A temperature sensor's two conductors must be held stiff and apart on their way from a circuit board, past a brake, to a plug. Each is a 1.2 mm wire, and they stand 2.5 mm apart. From the board's top face and the shaft axis, each comes up through the board at 21 mm radius, crosses outward 1.2 mm above it, and rises at 26.2 mm radius to the plug, whose mouth is 37.8 mm up. The sensor's own 0.5 mm leads come up through the board at 19.2 mm radius and end 0.7 mm above it. The brake begins 3.2 mm above the board; its channel is 8.3 mm wide and starts at 23.5 mm radius; outside it, a ring of 29.2 mm radius limits the room. The fitter pushes the plug on from the end. Surroundings reach about 140 °C, resin rises 1.2 mm over the board, and 10,000 are needed a year.

The post is a stiff insulator that lets a plug be pushed on without sight of the board. I mould it in PPS-GF40 directly over the two wires, which fixes their spacing; the material keeps about half its stiffness at 140 °C.

The stem is 6.5 x 4 mm at its base and has rounded ends. It tapers by 0.6 degrees a side so that it draws from the mould, and still leaves about 1 mm of plastic outside the wires at the tip. In the channel it has at least 0.7 mm of room toward the shaft and 0.9 mm at each side.

A foot, 2.4 mm high, reaches inward to 19.6 mm radius. It stays 0.8 mm below the brake and 0.15 mm outside the sensor's leads. It covers the crossing wires with 0.6 mm above and below and spreads the plug's push over the board. The resin buries its lower half. The stem's outer heel is cut back 0.9 mm from the board.

The part in FreeCAD (millimetres):

```python
"""Thermistor post."""

import math

import FreeCAD as App
import Part
from FreeCAD import Vector

DRAFT = 2
SHEET, SHEETS = 0.35, 176
STACK = SHEET * SHEETS
STACK_Z = 30.5
STACK_END_Z = STACK_Z + STACK
PILLAR_H = 7.5
BOARD_T = 1.6
BOARD_Z = STACK_END_Z + PILLAR_H
BOARD_TOP_Z = BOARD_Z + BOARD_T
PTC_POST_PINS = (-1.25, 1.25)
POST_R, POST_T, POST_END_Z, POST_DRAFT = 26.2, 4, 139, 0.6
POST_L = POST_END_Z - BOARD_TOP_Z
FOOT_R, FOOT_H, HEEL_R, HEEL_H = 19.6, 2.4, 26.7, 0.9  # the heel is cut back for a wider post of the same form, which stands over solder pins; none lies under this one
POST_PIN_D = 1.2
POST_PIN_BENDS = (1.2, 2)
POST_PIN_PROUD = 5.5
TAIL_R, TAIL_PROUD = 21, 0.7  # where the pins are soldered
BLADE_W, BLADE_T = 2.4, 1.2  # the key on that wider post; this one has none
POST_PIN_WAY = [Vector(TAIL_R, 0, -BOARD_T - TAIL_PROUD), Vector(TAIL_R, 0, FOOT_H / 2), Vector(POST_R, 0, FOOT_H / 2), Vector(POST_R, 0, POST_L + POST_PIN_PROUD)]


def make_post_pin():
    """It rises from under the board, whose top is z = 0, along the post's foot and up through the post."""
    x, z = Vector(1, 0, 0), Vector(0, 0, 1)
    start, low, high, end = POST_PIN_WAY
    r1, r2 = POST_PIN_BENDS
    k = 1 - math.sqrt(0.5)  # from a corner to the middle of its bend, along each axis, per radius
    a, b = low - z * r1, low + x * r1
    c, d = high - x * r2, high + z * r2
    way = Part.Wire([
        Part.LineSegment(start, a).toShape(),
        Part.Arc(a, low + (x - z) * (k * r1), b).toShape(),
        Part.LineSegment(b, c).toShape(),
        Part.Arc(c, high + (z - x) * (k * r2), d).toShape(),
        Part.LineSegment(d, end).toShape(),
    ])
    profile = Part.Wire([Part.Circle(start, z, POST_PIN_D / 2).toShape()])
    return way.makePipeShell([profile], True, False)


def tapered_block(length, width, height, taper, corner):
    """A block on the given low corner, all four sides leaning in by the taper."""
    inset = height * math.tan(math.radians(taper))
    wires = []
    for i, z in ((0, 0), (inset, height)):
        points = [
            Vector(i, i, z),
            Vector(length - i, i, z),
            Vector(length - i, width - i, z),
            Vector(i, width - i, z),
        ]
        wires.append(Part.makePolygon([corner + p for p in points + points[:1]]))
    return Part.makeLoft(wires, True, True)


def post_body(pins, keyed=False):
    """The outside of a lead post; its foot stands on z = 0."""
    width = 2 * max(pins) + POST_T
    r = POST_T / 2
    top_r = r - POST_L * math.tan(math.radians(POST_DRAFT))
    y = width / 2 - r

    # two half cones with a straight part between them
    up = Vector(0, 0, 1)
    end = Part.makeCone(r, top_r, POST_L, Vector(POST_R, y, 0), up, 180)
    other_end = end.mirror(Vector(0, 0, 0), Vector(0, 1, 0))
    middle = Part.Face(Part.makePolygon([
        Vector(POST_R - r, -y, 0),
        Vector(POST_R + r, -y, 0),
        Vector(POST_R + top_r, -y, POST_L),
        Vector(POST_R - top_r, -y, POST_L),
        Vector(POST_R - r, -y, 0),
    ])).extrude(Vector(0, 2 * y, 0))
    post = middle.multiFuse([end, other_end]).removeSplitter()

    foot_w = width - POST_T / 4
    foot = tapered_block(POST_R - FOOT_R, foot_w, FOOT_H, DRAFT, Vector(FOOT_R, -foot_w / 2, 0))
    post = post.fuse(foot).removeSplitter()
    post = post.cut(Part.makeBox(POST_T, 2 * width, HEEL_H, Vector(HEEL_R, -width, 0)))
    if keyed:
        corner = Vector(POST_R - BLADE_W / 2, max(pins) / 2 - BLADE_T / 2, POST_L)
        key = tapered_block(BLADE_W, BLADE_T, POST_PIN_PROUD, POST_DRAFT, corner)
        post = post.fuse(key).removeSplitter()
    return post


pins = PTC_POST_PINS
keyed = False

body, pin = post_body(pins, keyed), make_post_pin()
result = body.cut([pin.translated(Vector(0, y, 0)) for y in pins])
Part.show(result)
```
